A zoom camera sits in a square aluminium tube on a robot's mast, and this part closes the tube's rear end and carries the camera. The tube is 57.15 mm outside with a 3.175 wall and 9.5 outside corner radii, and has a clearance hole for M3 in the middle of each of two opposite sides, 4.5 mm from its end; the camera block, 42 mm square and 210 g, has its rear face 9 mm inside the tube, with two M3 threads 8 deep, 24 mm apart, on the line square to the one through those holes. Two 3 mm leads meet the camera's side 44 mm inside that end: its own, which comes through the tube's wall there, and one from a lamp at the front. Rain and a hose reach it, the camera must come out for service without disturbing the front window, and 40 are needed a year.

One piece does both jobs. A 4 mm flange with the tube's outline covers its end, and a plug 9 mm long fits inside with 0.2 of clearance all round. The plug's front face is the camera's seat, so no bracket is needed.

Two countersunk M3 screws pass through the full 13 mm into the camera. Two more come through the tube's sides into threads 7 deep in the plug. With those two undone, back and camera slide out together, and the window stays sealed. The leads must let them: each needs 60 mm of slack, folded into the 4.4 mm gap beside the camera, so that their joint comes 16 mm clear of the tube's end and can be undone there.

No cable passes through, so the only ways in for water are the joint under the flange and the screws, which sealant closes.

It is milled from 6061 plate, since flange, plug and rounded corners come out of one simple job, and then anodised.

CAD program (build123d, mm):

```python
"""Camera back. x runs forward along the tube's middle, and the tube's rear end is at x = -44."""

import math
from functools import cache
from build123d import *

CUT = Mode.SUBTRACT
PX = (1, 0, 0)
PY = (0, 1, 0)
NY = (0, -1, 0)


def polar(radius, angle):
    return radius * math.cos(math.radians(angle)), radius * math.sin(math.radians(angle))


def ring(d, count, start=0):
    return [polar(d / 2, start + 360 * k / count) for k in range(count)]


def both(v):
    return -v, v


def at_x(x, points):
    return [(x, y, z) for y, z in points]


PITCH = {3: 0.5, 4: 0.7, 5: 0.8, 6: 1, 8: 1.25, 10: 1.5}
CLEAR = {3: 3.4, 4: 4.5, 5: 5.5, 6: 6.6, 8: 9, 10: 11}
CAMERA = 57.15
CAMERA_X = (-44, 84)
CAMERA_CORNER = 9.5
CAMERA_WALL = 3.175
ZOOM_SCREWS = ring(24, 2)


def outline(*corners):
    """A polygon through (x, y) or (x, y, corner radius)."""
    points, turns = [Vector(c[0], c[1]) for c in corners], []
    for k, p in enumerate(points):
        r = corners[k][2] if len(corners[k]) > 2 else 0
        a, b = (points[k - 1] - p).normalized(), (points[(k + 1) % len(points)] - p).normalized()
        half = math.acos(a.dot(b)) / 2
        turns.append((p + a * (r / math.tan(half)), p + (a + b).normalized() * (r / math.sin(half) - r), p + b * (r / math.tan(half))) if r else (p, None, p))
    return traced(turns)


def traced(turns):
    """A face inside arcs (start, middle, end) and the straight lines between them."""
    edges = []
    for (start, middle, end), (following, _, _) in zip(turns, turns[1:] + turns[:1]):
        if middle is not None:
            edges.append(Edge.make_three_point_arc(start, middle, end))
        if (following - end).length > 1e-5:
            edges.append(Edge.make_line(end, following))
    face = Face(Wire(edges))
    return Sketch([face if face.normal_at().Z > 0 else -face])


def rectangle(xs, ys, r=0):
    return outline((xs[0], ys[0], r), (xs[1], ys[0], r), (xs[1], ys[1], r), (xs[0], ys[1], r))


def slab_x(sketch, x0, x1, mode=Mode.ADD):
    """A sketch in y, z, extruded from x0 to x1."""
    extrude(Plane.YZ.offset(x0) * sketch, x1 - x0, dir=PX, mode=mode)


def rods(d, points, way, length, mode=Mode.ADD):
    with Locations(*[Plane(p, z_dir=way) for p in points]):
        Cylinder(d / 2, length, align=(Align.CENTER, Align.CENTER, Align.MIN), mode=mode)


def holes(d, points, way, depth):
    rods(d, points, way, depth, CUT)


def cones(d, points, way, depth, angle=45):
    with Locations(*[Plane(p, z_dir=way) for p in points]):
        Cone(d / 2, d / 2 - depth * math.tan(math.radians(angle)), depth, align=(Align.CENTER, Align.CENTER, Align.MIN), mode=CUT)


def tapped(m, points, way, depth):
    """Blind threads: the core hole runs on under the tap."""
    holes(m, points, way, depth)
    holes(m - PITCH[m], points, way, depth + 2 * PITCH[m])


def countersunk(m, points, way, depth):
    holes(CLEAR[m], points, way, depth)
    cones(2.24 * m + 0.1, points, way, (2.24 * m + 0.1 - CLEAR[m]) / 2)


BACK_SCREW_X = CAMERA_X[0] + 4.5
PLUG_LONG = 9


def camera_section(inset=0):
    return rectangle(both(CAMERA / 2 - inset), both(CAMERA / 2 - inset), CAMERA_CORNER - inset)


@cache
def make_camera_back():
    x, inner = CAMERA_X[0], CAMERA / 2 - CAMERA_WALL - 0.2
    with BuildPart() as part:
        slab_x(camera_section(), x - 4, x)
        slab_x(camera_section(CAMERA_WALL + 0.2), x, x + PLUG_LONG)
        countersunk(3, at_x(x - 4, [(y, z) for z, y in ZOOM_SCREWS]), PX, 4 + PLUG_LONG)
        tapped(3, [(BACK_SCREW_X, inner, 0)], NY, 7)
        tapped(3, [(BACK_SCREW_X, -inner, 0)], PY, 7)
    return part.part


result = make_camera_back()
```
